The camera head of an outdoor robot stands on a short pedestal above its sensor box. Datum: the upright pan axis and the box's top.

- Box top: flat, 164 mm square, with a 100 mm square opening and four M6 threads at ±58, ±58.
- Above, at 44 high: a fixed spindle with a 78 mm flange, a 48 mm pilot 5 deep, and four M5 screws on a 64 mm circle.
- A slip ring, 44 across its flange, hangs from the spindle to 1 mm above the box top. Its leads go down into the box.
- One M4 port in each side, 17 high, normally plugged.
- Load: an 18 kg head whose centre is 171 high, in a 3 g sideways jolt: 530 N and 91 N m.
- Both joints keep out rain and jets.
- 200 a year.

The spindle sets the head's upright, so its seat and the foot must be parallel. I mill the neck from 6061 plate rather than weld it from sheet.

It is a 102 mm square column on a 136 mm square flange, 7 mm thick. The M6 screws sit outside the column, so they are driven from above. The 91 N m pulls each with about 390 N. The hollow is 88 mm square, which leaves 7 mm walls. Stress there is only about 1 MPa; the thickness serves the M4 ports' threads.

The roof is 18 mm thick, because the M5 holes are tapped 12 deep and drilled further, and must not break through. A recess round the 48 mm bore holds an O-ring under the spindle's flange. Below, a groove 1.5 deep takes a 2 mm cord and runs outside the screws. The screw holes therefore lie inside the seal, and each screw needs a sealing ring under its head.

The part in CadQuery (millimetres):

```python
"""Neck."""

import cadquery as cq

PITCH = {3: 0.5, 4: 0.7, 5: 0.8, 6: 1, 8: 1.25}
CLEAR = {3: 3.4, 4: 4.5, 5: 5.5, 6: 6.6, 8: 9}
CORD_GAP = 1.5
CORD_GROOVE = 2.5
BOX_Z1 = 618
NECK, NECK_FLANGE, NECK_T, NECK_Z, NECK_SCREW = 102, 136, 7, 662, 58
NECK_PORT_Z = 17
NECK_ROOF = 18
NECK_RING_R = 6.5
SPINDLE_PILOT = 48
SPINDLE_PCD = 64


def block(side, height, r):
    """A square block standing on z = 0, its upright edges rounded."""
    return cq.Workplane("XY").box(side, side, height, centered=(True, True, False)).edges("|Z").fillet(r)


def neck_ring_line(offset=0):
    """The O-ring under the neck runs outside its screws."""
    return cq.Workplane("XY").rect(2 * NECK_SCREW, 2 * NECK_SCREW).offset2D(NECK_RING_R + offset)


h = NECK_Z - BOX_Z1
body = block(NECK_FLANGE, NECK_T, 10).union(block(NECK, h, 14))
body = body.cut(block(88, h - NECK_ROOF, 12))  # room for the slip ring

body = (
    body.faces(">Z").workplane(origin=(0, 0, h))
    .cboreHole(SPINDLE_PILOT, SPINDLE_PILOT + 2 * CORD_GROOVE, CORD_GAP)  # seat of an O-ring
)

groove = neck_ring_line(CORD_GROOVE / 2).extrude(CORD_GAP).cut(neck_ring_line(-CORD_GROOVE / 2).extrude(CORD_GAP))
body = body.cut(groove)

# Blind tapped holes, drilled three pitches deeper
body = (
    body.faces(">Z").workplane(origin=(0, 0, h))
    .polarArray(SPINDLE_PCD / 2, 45, 360, 4)
    .cboreHole(5 - PITCH[5], 5, 12, depth=12 + 3 * PITCH[5])
)

body = (
    body.faces("<Z").workplane(origin=(0, 0, 0))
    .rect(2 * NECK_SCREW, 2 * NECK_SCREW, forConstruction=True).vertices()
    .hole(CLEAR[6], NECK_T)
)

for plane in ("YZ", "XZ"):  # blanked by screws
    body = body.cut(cq.Workplane(plane, origin=(0, 0, NECK_PORT_Z)).circle(4 / 2).extrude(NECK, both=True))

result = body
```
